This part carries everything else in a tracked pool cleaner. Datum: floor, mid-width, midway between axles; (x,y,z) in mm, y aft.

- Axles: y ±143, z 67. Wheels of radius 61 carry 42 mm tracks from |x| 151; peak load 148 N each. Wheels' ring gears, radius 47 to 53, reach in to |x| 138.5; wheel retainers screw on at |x| 152.
- Flatted 18 mm bushes at |x| 134.5: drives y 109.2, z 54.7; brush y −169.1, z 42.2, radius 42.5.
- Motor box: (±124,53,66), underside z 26, 2.4 mm key at y 32; 6.8 mm bosses hang to z 20.4 at (±46,84.7), (±70,84.7).
- Inlet duct: mouth 245×31 at y −83; fixings (±60,−59,29.5), (0,−116); ribbed lugs, 18.4×11, reach through the floor at (±94,−114).
- Shell: (±145,±91.5,140). Floats rest at y 8, z 147.
- Ballast: (±60,−110,31.5).
- Rear cover: (±131,190,67), (0,120).
- Cable anchor, z 113: (−108,−177), (−96,−161), (−127,−163); pull 100 N. Clamp, gripping that 9 mm cable: (−123,−143,98), (−103,−143,98).
- Side covers: catches y ±30, z 31 and 103; supports y ±60, z 67.
- Grip lip hangs behind y −181.5, pulling 60 N forward.

Chlorinated water; 30,000 yearly.

One moulding holds axles, gears and motor box in line, and 30,000 a year pays for its side slides. Polypropylene stands chlorinated water.

The floor is 2.5 mm thick; the side walls are up to 3.5 mm. Each axle is a hollow 24 mm stub, cored to a wall of 3.2 mm at the root and 2.3 mm at the end. Seven ribs, 8 mm high, hold it square. The track's middle lies 29.5 mm beyond them: 148 × 29.5 / 918 mm³ = 4.8 MPa. A drum round each stub ends at |x| 150, 1 mm short of the track, and stops it walking inward.

The base steps up at the front into a hood for the brush. A fascia at the hood's front edge takes the grip's pull. Ribs join the three cable-anchor bosses to the hood and side wall.

Forks set the motor box fore and aft, and a notch takes its key. The mounting holes are slots with 1.2 mm of travel, to absorb moulding scatter. Seven 20 mm floor holes let the tub flood and drain.

The part in CadQuery (millimetres):

```python
"""Chassis tub."""

import math
import cadquery as cq

SIDES = (1, -1)  # left, right
WALL = 2.5
DRAFT = 0.6
SHUT_OFF = 5  # the lean of an edge along which the mould's halves shut on each other
PILOT, CLEAR, BOSS = 3.1, 4.3, 8  # for 3.9 thread-forming screws
SMALL_CLEAR = 3.3
AXLE_Y, AXLE_Z = 143, 67
TUB_IN, TUB_OUT = 131, 134.5  # the side walls
WHEEL_R = 61
STUB_D, STUB_END, STUB_BOSS_END = 24, 179.5, 152
STUB_RIBS, STUB_RIB_H = (36, 84, 132, 180, 228, 276, 324), 8  # degrees from the pinion; they hold the stubs square against the track's pull
COVER_CLIPS = [(u, v) for u in (-30, 30) for v in (-36, 36)]
COVER_FORKS = (-60, 60)
FORK_LEDGE = (15, 2.7)
MODULE = 2
RING_TEETH = 48
PINION_TEETH = 12
CENTRES = MODULE * (RING_TEETH - PINION_TEETH) / 2
DRIVE_ANGLE, BRUSH_ANGLE = 20, 43.5  # below the line from the axle forward; the floor bends the brush's blades by 0.3, and by 1 as the wheels sink between lugs
DRIVE_Y = AXLE_Y - CENTRES * math.cos(math.radians(DRIVE_ANGLE))
DRIVE_Z = AXLE_Z - CENTRES * math.sin(math.radians(DRIVE_ANGLE))
BRUSH_Y = -AXLE_Y - CENTRES * math.cos(math.radians(BRUSH_ANGLE))
BRUSH_Z = AXLE_Z - CENTRES * math.sin(math.radians(BRUSH_ANGLE))
JOURNAL_BUSH_D, JOURNAL_KEY, JOURNALS = 18, 8.3, [(DRIVE_Y, DRIVE_Z), (BRUSH_Y, BRUSH_Z)]
FLOOR_Z, TUB_TOP = 17, 128
FLOOR_TOP = FLOOR_Z + WALL
FLOOR_FRONT, FLOOR_REAR = -124.5, 127
HOOD_Z, FASCIA_Y = 87, -184
DRUM_END = 150
TAB_Y, TAB_Z, TAB_X = 91.5, 140, 145  # where the shell is screwed on
MOUTH_Y, MOUTH_HALF, MOUTH_W = -83, 122.5, 31
DRAIN_Y, DRAIN_D, DRAIN_PITCH = 53, 20, 30
MOUNT_X, MOUNT_Z, MOUNT_SLOT = 124, 66, 1.2  # towers that carry the motor box; their slots take up the scatter of both mouldings
BOX_RIBS, KEY_W = (32, 75, 106), 2.4  # ribs under the box; its key sits in the middle of the first
CLIP_X, CLIP_Y = 94, -114
FRONT_SCREW_Y, REAR_SCREW_Y = -116, 120
DUCT_SCREWS = [(x, -59) for x in (-60, 60)]
WEIGHT_Y = -110
WEIGHT_Z = 31.5
WEIGHT_HOLES = (-60, 60)
REAR_LUG = (190, 67)  # y, z
SOCKET_SCREWS, SOCKET_TAB_Z = [(-108, -177), (-96, -161), (-127, -163)], 113  # on both sides of the cable
CLAMP_X = -113
CLAMP_Y = -143
CLAMP_SPAN = 10
CLAMP_Z = HOOD_Z + WALL + 8.5  # top of the clamp's bosses: over the rib, the cable is squeezed to 7
FLOAT_TOP = 217
FLOAT_H = 70
FLOAT_POST_Y = 8  # a post on each side wall keeps the float on its pegs
BOX_FLOOR = 29
BOX_WALL = 3
MOUNTS = [(s * MOUNT_X, DRAIN_Y) for s in SIDES]


def tan(degrees):
    return math.tan(math.radians(degrees))


def at_z(z):
    return cq.Workplane("XY", origin=(0, 0, z))


def at_y(y):
    return cq.Workplane("XZ", origin=(0, y, 0))


def at_x(x):
    return cq.Workplane("YZ", origin=(x, 0, 0))


def oblong(plane, u0, u1, v0, v1):
    return plane.moveTo((u0 + u1) / 2, (v0 + v1) / 2).rect(abs(u1 - u0), abs(v1 - v0))


def rounded(places, length, width, r):
    return cq.Sketch().push(places).rect(length, width).reset().vertices().fillet(r)


def cones(plane, places, r1, r2, depth):
    """Cones that go down from a plane."""
    cone = cq.Solid.makeCone(r1, r2, depth, cq.Vector(0, 0, 0), cq.Vector(0, 0, -1))
    return plane.pushPoints(places).eachpoint(lambda loc: cone.moved(loc), True)


def pilots(plane, places, depth, d=PILOT):
    """Cored holes for thread-forming screws."""
    r = (d + 0.1) / 2
    return cones(plane, places, r, r - depth * tan(0.55), depth)


def lead_in(plane, places, d):
    """Chamfers the mouths of bores by 0.5."""
    return cones(plane, places, d / 2 + 0.5, d / 2, 0.5)


def web(across, start, thickness, corners, way):
    """Extrudes a polygon across the mould's pull; both ends have draft, so that it narrows along way (1 is up, -1 down)."""
    heights = sorted((z for _, z in corners), key=lambda z: way * z)
    root, tip = heights[0] - way * 0.1, heights[-1] + way * 0.1
    inset, end = abs(tip - root) * tan(DRAFT), start + thickness
    if across == "X":
        body = at_x(start).polyline(corners).close().extrude(thickness)
        section = cq.Workplane("XZ")
    else:
        body = at_y(start).polyline(corners).close().extrude(-thickness)
        section = cq.Workplane("YZ")
    drafted = section.polyline([(start, root), (end, root), (end - inset, tip), (start + inset, tip)]).close().extrude(300, both=True)
    return body.intersect(drafted)


def tub_inner_x(z):
    return TUB_IN + (z - FLOOR_Z) * tan(0.55)


def bay(front, rear, top, knee=None):
    """A room between the cheeks that opens downward. With a knee, its front end leans, and passes through front at that height."""
    x, grow = tub_inner_x(top), top * tan(0.55)
    low, high = [front + (z - knee) * tan(SHUT_OFF) if knee else front for z in (0, top)]
    room = at_y(low).polyline([(-x, top), (x, top), (x + grow, 0), (-x - grow, 0)]).close().extrude(low - rear)
    return room.intersect(at_x(-TAB_X).polyline([(low, 0), (rear, 0), (rear, top), (high, top)]).close().extrude(2 * TAB_X))


def journal_seat(side, y, z):
    """A hole with a flat, which keeps the bush from turning."""
    v = math.sqrt(JOURNAL_BUSH_D**2 / 4 - JOURNAL_KEY**2)
    return (
        cq.Workplane("YZ", origin=(side * (TUB_IN - 1), y, z))
        .moveTo(JOURNAL_KEY, v)
        .threePointArc((-JOURNAL_BUSH_D / 2, 0), (JOURNAL_KEY, -v))
        .close()
        .extrude(side * (TUB_OUT - TUB_IN + 1))
    )


def tub_side():
    """The left side wall with its drums and stubs; the right one is its mirror image."""
    axles = [(-AXLE_Y, AXLE_Z), (AXLE_Y, AXLE_Z)]
    inner, wall = at_x(TUB_IN), at_x(TUB_OUT)
    thick, drum_h = TUB_OUT - TUB_IN, DRUM_END - TUB_OUT
    side = inner.pushPoints(axles).circle(WHEEL_R).extrude(thick).faces("<X").edges().fillet(3)
    side = side.union(oblong(inner, FLOOR_FRONT, FLOOR_REAR, FLOOR_Z, TUB_TOP - 3).extrude(thick))
    for y in (-TAB_Y, TAB_Y):
        tab = inner.polyline([(y - 22, 124), (y + 22, 124), (y + 8, TAB_Z + 7), (y - 8, TAB_Z + 7)]).close().extrude(thick)
        side = side.union(tab.edges("|X").edges(">Z").fillet(2))
    post_top = FLOAT_TOP - FLOAT_H - 0.2
    side = side.union(
        inner.polyline([(FLOAT_POST_Y - 5, 124), (FLOAT_POST_Y + 5, 124), (FLOAT_POST_Y + 4, post_top), (FLOAT_POST_Y - 4, post_top)])
        .close()
        .extrude(thick)
    )
    for (y, z), below in zip(axles, (BRUSH_ANGLE, DRIVE_ANGLE)):
        drum = (
            wall.moveTo(y, z).circle(WHEEL_R).extrude(drum_h, taper=DRAFT)
            .cut(wall.moveTo(y, z).circle(WHEEL_R - 2.8).extrude(drum_h, taper=-DRAFT))
            .union(wall.moveTo(y, z).circle(STUB_D / 2).extrude(STUB_END - TUB_OUT, taper=DRAFT))
            .cut(wall.moveTo(y, z).circle(STUB_D / 2 - 3.2).extrude(STUB_END - TUB_OUT, taper=-DRAFT))
            .union(wall.moveTo(y, z).circle((BOSS + 0.6) / 2).extrude(STUB_BOSS_END - TUB_OUT, taper=DRAFT))
        )
        for angle in STUB_RIBS:
            spoke = cq.Workplane("YZ", origin=(TUB_OUT, y, z)).transformed(rotate=(0, 0, 180 + below + angle))
            drum = drum.union(oblong(spoke, STUB_D / 2 - 1, 44, -1.2, 1.2).extrude(STUB_RIB_H, taper=DRAFT))
            drum = drum.union(oblong(spoke, 43, WHEEL_R - 1.5, -1.1, 1.1).extrude(3, taper=DRAFT))  # lower under the ring gear
        side = side.union(drum)
    side = side.cut(pilots(at_x(STUB_BOSS_END), axles, 17))
    tabs = [(-TAB_Y, TAB_Z), (TAB_Y, TAB_Z)]
    side = side.union(wall.pushPoints(tabs).circle((BOSS + 0.3) / 2).extrude(TAB_X - TUB_OUT + 0.6, taper=DRAFT))
    side = side.cut(pilots(at_x(TAB_X + 1), tabs, 16))
    side = side.union(oblong(wall, -108, 108, FLOOR_Z, FLOOR_TOP).extrude(3.5))  # edge of the base
    # rails and ribs
    side = side.union(oblong(wall, -69, 69, 22.5, 25.2).extrude(drum_h, taper=DRAFT))
    side = side.union(oblong(wall, -120, 120, TUB_TOP - 5.7, TUB_TOP - 3).extrude(drum_h, taper=DRAFT))
    for y in (-67.5, 0, 67.5):
        side = side.union(oblong(wall, y - 1.2, y + 1.2, 24, 123).extrude(drum_h, taper=DRAFT))
    side = side.union(wall.pushPoints([(y, AXLE_Z) for y in COVER_FORKS]).rect(*FORK_LEDGE).extrude(drum_h, taper=DRAFT))
    side = side.cut(at_x(TUB_IN - 1).pushPoints([(u, AXLE_Z + v) for u, v in COVER_CLIPS]).rect(12.6, 3.4).extrude(thick + 1))
    side = side.cut(at_x(TUB_IN - 1).moveTo(*REAR_LUG).circle(CLEAR / 2).extrude(thick + 1))
    side = side.cut(lead_in(wall, JOURNALS, JOURNAL_BUSH_D))
    return side.cut(at_y(-220).polyline([(0, FLOOR_Z), (TUB_IN, FLOOR_Z), (tub_inner_x(160), 160), (0, 160)]).close().extrude(-440))


floor, inside, hood = at_z(FLOOR_Z), at_z(FLOOR_TOP), at_z(HOOD_Z + WALL)
left = tub_side()
tub = (
    left.union(left.mirror("YZ"))
    .cut(bay(-220, FASCIA_Y + 0.2, AXLE_Z))
    .cut(bay(FASCIA_Y + 0.2, FLOOR_FRONT, HOOD_Z, HOOD_Z - 3))
    .cut(bay(FLOOR_FRONT, FLOOR_REAR, FLOOR_Z))
    .cut(bay(FLOOR_REAR, 220, AXLE_Z, FLOOR_TOP))
    .union(oblong(floor, -133, 133, FLOOR_FRONT, FLOOR_REAR).extrude(WALL))
)
for s in SIDES:  # the wall is as thick at the brush's bush as at the drive's
    cheek = [(TUB_IN + 0.47, BRUSH_Z - 12), (133, BRUSH_Z - 12), (133, HOOD_Z + 1), (TUB_IN - 0.1, HOOD_Z + 1)]
    tub = tub.union(web("Y", BRUSH_Y - 11.5, 23, [(s * x, z) for x, z in cheek], -1))
    for y, z in JOURNALS:
        tub = tub.cut(journal_seat(s, y, z))
for s in SIDES:  # seats of the rear cover's lugs
    tub = tub.union(at_x(s * (TUB_IN - 0.18)).moveTo(*REAR_LUG).circle(BOSS / 2).circle(CLEAR / 2).extrude(s * 1.5))

# front wall, hood and fascia
wall, lean = FLOOR_FRONT + WALL, 0.8
front = (
    at_x(-133)
    .polyline([
        (FLOOR_FRONT, FLOOR_Z), (wall, FLOOR_Z), (wall - lean, HOOD_Z + WALL), (FASCIA_Y + WALL, HOOD_Z + WALL),
        (FASCIA_Y + 2.3, 104), (FASCIA_Y + 0.3, 104), (FASCIA_Y, HOOD_Z - 3), (FASCIA_Y + WALL, HOOD_Z - 3),
        (FASCIA_Y + WALL + 0.1, HOOD_Z), (FLOOR_FRONT - lean, HOOD_Z),
    ])
    .close()
    .extrude(266)
    .edges(cq.selectors.NearestToPointSelector((0, wall - lean, HOOD_Z + WALL))).fillet(3)
    .edges(cq.selectors.NearestToPointSelector((0, FLOOR_FRONT - lean, HOOD_Z))).fillet(1)
)
tub = tub.union(front)
tub = tub.cut(
    at_y(FASCIA_Y - 1)
    .polyline([(-tub_inner_x(HOOD_Z + WALL), HOOD_Z + WALL), (-104, HOOD_Z + WALL), (-103, 105), (-tub_inner_x(105), 105)])
    .close()
    .extrude(-4)
)  # way for the cable

tub = tub.union(inside.pushPoints(MOUNTS).circle(7.8).extrude(MOUNT_Z - FLOOR_TOP, taper=DRAFT))
for s in SIDES:
    tub = tub.union(oblong(inside, s * MOUNT_X, s * 133, DRAIN_Y - 6, DRAIN_Y + 6).extrude(MOUNT_Z - FLOOR_TOP, taper=DRAFT))
tub = tub.cut(floor.pushPoints(MOUNTS).circle(5.5).extrude(MOUNT_Z - FLOOR_Z - 3, taper=DRAFT))
for x, y in MOUNTS:  # forks that locate the motor box fore and aft by its bosses
    for s in SIDES:
        fork = [(y + s * u, MOUNT_Z + v) for u, v in ((4.3, 0), (6.6, 0), (6.5, 4), (5.5, 4), (4.4, 2))]
        tub = tub.union(web("X", x - 3, 6, fork, 1))

sole = BOX_FLOOR - BOX_WALL
tub = tub.union(inside.pushPoints([(0, y) for y in BOX_RIBS]).rect(190, 2).extrude(sole - FLOOR_TOP, taper=DRAFT))
notch = [(KEY_W / 2 + 0.1, FLOOR_TOP + 1.5), (KEY_W / 2 + 0.15, sole - 1.5), (KEY_W / 2 + 1.5, sole)]  # centres the box by its key
tub = tub.cut(at_y(BOX_RIBS[0] - 2).polyline([*notch, *[(-u, v) for u, v in notch[::-1]]]).close().extrude(-4))
tub = tub.union(inside.pushPoints([(0, -45), (0, 2)]).rect(264, 2).extrude(8, taper=DRAFT))
tub = tub.union(inside.pushPoints(DUCT_SCREWS).circle(BOSS / 2).extrude(10, taper=DRAFT))
tub = tub.cut(pilots(at_z(FLOOR_TOP + 10), DUCT_SCREWS, 11.2))

seats = [(x, WEIGHT_Y) for x in WEIGHT_HOLES]
tub = tub.union(inside.pushPoints(seats).circle((BOSS + 0.6) / 2).extrude(WEIGHT_Z - FLOOR_TOP, taper=DRAFT))
for rib in ((2, 16), (24, 2)):
    tub = tub.union(inside.pushPoints(seats).rect(*rib).extrude(WEIGHT_Z - FLOOR_TOP, taper=DRAFT))
tub = tub.cut(pilots(at_z(WEIGHT_Z), seats, 11.2))

base_screws = [(0, FRONT_SCREW_Y), (0, REAR_SCREW_Y)]
for place in base_screws:  # sunk seats of the two base screws
    tub = tub.union(inside.placeSketch(rounded([place], 14, 13.6, 2)).extrude(3.45, taper=DRAFT))
    tub = tub.cut(floor.placeSketch(rounded([place], 10, 10, 1)).extrude(3.5, taper=DRAFT))

for places, d in (
    ([(k * DRAIN_PITCH, DRAIN_Y) for k in range(-3, 4)], DRAIN_D),
    ([(s * x, -18.5) for s in SIDES for x in (14, 51, 85.5, 124)], 8),
    ([(x, -34) for x in (-80, 0, 80)], 5),
):
    tub = tub.cut(floor.pushPoints(places).circle(d / 2).extrude(WALL))
tub = (
    tub.cut(floor.placeSketch(rounded([(0, MOUTH_Y)], 2 * MOUTH_HALF + 0.6, MOUTH_W + 0.6, 5.3)).extrude(WALL))
    .cut(floor.placeSketch(rounded([(s * CLIP_X, CLIP_Y) for s in SIDES], 29, 15, 1)).extrude(WALL))
    .cut(floor.placeSketch(rounded([(s * CLIP_X, FLOOR_REAR) for s in SIDES], 36, 7, 1)).extrude(WALL))
    .cut(floor.pushPoints(base_screws).circle(SMALL_CLEAR / 2).extrude(MOUNT_Z - FLOOR_Z))
    .cut(floor.pushPoints(MOUNTS).slot2D(MOUNT_SLOT + CLEAR, CLEAR).extrude(MOUNT_Z - FLOOR_Z))
    .cut(floor.pushPoints([(-99, -18.5), (99, -18.5)]).circle(4.5).extrude(0.6))
    .cut(floor.pushPoints([(s * 39, -104) for s in SIDES]).rect(9, 2).extrude(0.6))
    .cut(
        floor.pushPoints([(s * (14 + 15.5 * n) + k * 1.5, -100.5) for s in SIDES for n in range(5) for k in SIDES])
        .rect(1.4, 1.4)
        .extrude(0.6)
    )
)

clamp = [(CLAMP_X + s * CLAMP_SPAN, CLAMP_Y) for s in SIDES]
tub = tub.union(hood.pushPoints(clamp).circle(BOSS / 2).extrude(CLAMP_Z - HOOD_Z - WALL, taper=DRAFT))
tub = tub.union(hood.moveTo(CLAMP_X, CLAMP_Y).rect(13, 2).extrude(1.5))  # rib that bites the cable

(x0, y0), (x1, y1), (x2, y2) = SOCKET_SCREWS
socket_h = SOCKET_TAB_Z - HOOD_Z - WALL
tub = (
    tub.union(hood.pushPoints(SOCKET_SCREWS).circle((BOSS + 0.6) / 2).extrude(socket_h, taper=DRAFT))
    # ribs and the cheek take the cable's pull
    .union(
        hood.polyline([(x0 - 1, y0 + 0.8), (x0 + 1, y0 - 0.8), (x1 + 1, y1 - 0.8), (x1 - 1, y1 + 0.8)])
        .close()
        .extrude(socket_h - 0.5, taper=DRAFT)
    )
    .union(oblong(hood, x0, x0 + 22, y0 - 1.3, y0 + 1.3).extrude(socket_h - 0.5, taper=DRAFT))
    .union(oblong(hood, -133.5, x2, y2 - 3, y2 + 3).extrude(socket_h - 0.5, taper=DRAFT))
)
gusset = [
    (FASCIA_Y + 1.5, HOOD_Z + 1.5), (FLOOR_FRONT + 1, HOOD_Z + 1.5), (FLOOR_FRONT + 0.8, HOOD_Z + 6),
    (y1 + 3, SOCKET_TAB_Z - 0.5), (y0, SOCKET_TAB_Z - 0.5), (FASCIA_Y + 1.7, 103),
]
tub = tub.union(web("X", x1 - 1.3, 2.6, gusset, 1))
tub = tub.cut(pilots(at_z(CLAMP_Z), clamp, 9.8))
tub = tub.cut(pilots(at_z(SOCKET_TAB_Z), SOCKET_SCREWS, socket_h))

result = tub
```
